Operators clamp a hand console of 2 kg to the front corner of a foam cutter's table. They need an upright strip to clamp it to, and move it up and down often.

Datum: the frame's outer top corner. x runs along the table, y outwards, z up.
- The leg under the corner is 40 mm square, from x = 0 to 40, its outer face at y = 0. It has 11 mm bolt holes at x = 20, z = -81 and -381.
- The frame's top is flat at z = 0 and 40 mm deep, with its long edges rounded to 3 mm.
- The clamp needs at least 25 mm of free edge past the leg's side, from z = -60 down to -400. The console's weight hangs up to 100 mm out from the strip.
- A cable ledge starts at x = 40 and fills z = -38 to -22, out to y = 45.
- A brace of 40 mm square tube, its outer face at y = 0, rises at 45 degrees from the leg's side at x = 40 to the frame. It meets the leg from z = -200 to -143. The leg's front side, at x = 0, is free.
- The floor is at z = -495.

60 a year, for dry rooms.

I use one piece of 3 mm stainless sheet, laser-cut with a single bend. Clamps would soon wear through paint, so it is left bare.

The strip is 70 wide, from x = -32 to 38, which leaves 32 mm free past the leg's front side, and reaches down to z = -425. It passes the cable ledge with 2 mm clear beside it. Above z = -50 it narrows to a neck of 38 mm, as there is no frame to hook over in front of x = 0.

The free edge is at the front because of the brace. If the strip ran from x = 0 to 70 instead, the brace would lie against the back of its outer 25 mm from z = -195 to -113, so 82 mm of the 340 mm range couldn't be gripped.

The narrow neck bends over the frame's top and reaches 28 mm in. This hook carries the bracket while the bolts go in and sets its height. Two 11 mm holes take M10 bolts into the leg. The console's 20 N, 100 mm out, makes 2 N m; over 300 mm between bolts that is a pull of 7 N. The lower corners and the strip's upper front corner are rounded to 4 mm.

CAD program (CadQuery, mm):

```python
"""Console bracket. Hooks over the frame's far front corner, which is its origin.
Its free edge stands past the leg's front side, as a brace lies behind the other."""

import cadquery as cq

TUBE = 40
DECK_Z = 495
CONSOLE_BOLT_Z, CONSOLE_Z, CONSOLE_W = (114, 414), 70, 70
THICK = 3
CLEAR = {3: 3.4, 4: 4.5, 5: 5.5, 6: 6.6, 8: 8.4, 10: 11}

height, neck = DECK_Z - CONSOLE_Z, TUBE - 2

bracket = (
    cq.Workplane("YZ", origin=(neck - CONSOLE_W, 0, 0))
    .moveTo(THICK, -height)
    .lineTo(THICK, -THICK)
    .tangentArcPoint((-THICK, THICK), relative=False)
    .lineTo(-28, THICK)
    .lineTo(-28, 0)
    .lineTo(-THICK, 0)
    .tangentArcPoint((0, -THICK), relative=False)
    .lineTo(0, -height)
    .close()
    .extrude(CONSOLE_W)
)

notch = (
    cq.Workplane("XZ")
    .center(-CONSOLE_W / 2, 0)
    .rect(CONSOLE_W, 2 * TUBE + 20)
    .extrude(TUBE, both=True)
    .edges("|Y")
    .fillet(5)
)
bracket = bracket.cut(notch)
bracket = bracket.edges("|Y and (<Z or <X)").fillet(4)  # the lower corners and the upper front one

bolts = (
    cq.Workplane("XZ")
    .pushPoints([(TUBE / 2, z - DECK_Z) for z in CONSOLE_BOLT_Z])
    .circle(CLEAR[10] / 2)
    .extrude(-THICK)
)

result = bracket.cut(bolts)
```
